Three hand clamps hold the deck of a vibrating sieve on its carrier ring. Each clamp has an upright stem that turns in a bracket on the ring's outside. Datum: the sieve's axis and the ring's lower edge, z = 0.

- The ring has 298 mm outside radius and is 40 mm high. It has 9 mm holes at z = 20, 5.8° either side of the stem, for M8 bolts with 13 mm heads.
- The stem's axis is at 315 mm radius. The stem has an M10 thread up to z = 8, is 11.9 mm across from there to z = 34 and 19.9 mm up to z = 45, where a wider collar begins. It must be free to sink by 5 mm.
- A spring, 18 mm outside and 19 mm long as fitted, pushes up under the 19.9 mm part.
- A nut on the stem pulls up on the bracket's underside with 450 N. The clamp's toe bears 25 mm inward from the stem.
- 450 a year, in a splashed area.

The toe's reach tries to tip the stem with 450 × 0.025 = 11 N m, so the bracket guides it in two places. A 12 mm bore, 15 mm long, holds the 11.9 mm shank at the bottom, and a 20 mm pocket above it holds the thicker part near the top. The spring sits between them on the pocket's floor, out of the dirt.

The bracket is 40 mm high, as the ring is, so the collar can sink its 5 mm before it touches. The barrel is 28 mm across and runs into two ears 6 mm thick, hollowed to the ring's radius so that they lie flat on it. The ears span 15.2°, about 80 mm.

It is milled from S235, tumbled and painted. The bore and the pocket are plugged for painting and greased afterwards: a coat of 0.06 mm would take 0.12 mm off their diameters, and the stem has only 0.1 mm of play. Fillets of 8.5 mm join barrel and ears, and end just short of the bolt heads.

The part in CadQuery (millimetres):

```python
"""Clamp bracket. The origin is on the stem's axis, level with the ring's lower edge; the sieve's axis is at x = -315."""

from math import asin, cos, degrees, radians, sin
import cadquery as cq

ring_r = 298
ring_h = 40
m8_hole = 9
clamp_r, barrel_d, ear_t, ear_angle, ear_bolt_angle = 315, 28, 6, 7.6, 5.8
stem_d = 12
neck_d = 20
pocket_z = 15


def polar(r, angle):
    """Point at a radius and angle about the ring's axis."""
    return (r * cos(radians(angle)) - clamp_r, r * sin(radians(angle)))


ear_r = ring_r + ear_t
# where the flat sides of the barrel meet the ears
root_angle = degrees(asin(barrel_d / 2 / ear_r))
mid_angle = (root_angle + ear_angle) / 2

result = (
    cq.Workplane("XY")
    .moveTo(*polar(ring_r, -ear_angle))
    .threePointArc(polar(ring_r, 0), polar(ring_r, ear_angle))
    .lineTo(*polar(ear_r, ear_angle))
    .threePointArc(polar(ear_r, mid_angle), polar(ear_r, root_angle))
    .lineTo(0, barrel_d / 2)
    .threePointArc((barrel_d / 2, 0), (0, -barrel_d / 2))
    .lineTo(*polar(ear_r, -root_angle))
    .threePointArc(polar(ear_r, -mid_angle), polar(ear_r, -ear_angle))
    .close()
    .extrude(ring_h)
    .edges("|Z")
    .filter(lambda e: e.Center().x < -1 and abs(e.Center().y) < barrel_d / 2 + 1)
    .fillet(8.5)
)

# stem hole and neck pocket
result = (
    result.copyWorkplane(cq.Workplane("XY", origin=(0, 0, ring_h)))
    .cboreHole(stem_d, neck_d, ring_h - pocket_z)
)

# radial bolt holes through the ears
for angle in (-ear_bolt_angle, ear_bolt_angle):
    bolt_plane = cq.Plane(
        origin=(*polar(ear_r, angle), ring_h / 2),
        xDir=(0, 0, 1),
        normal=(cos(radians(angle)), sin(radians(angle)), 0),
    )
    result = result.cut(
        cq.Workplane(bolt_plane).circle(m8_hole / 2).extrude(2 * ear_t, both=True)
    )
```
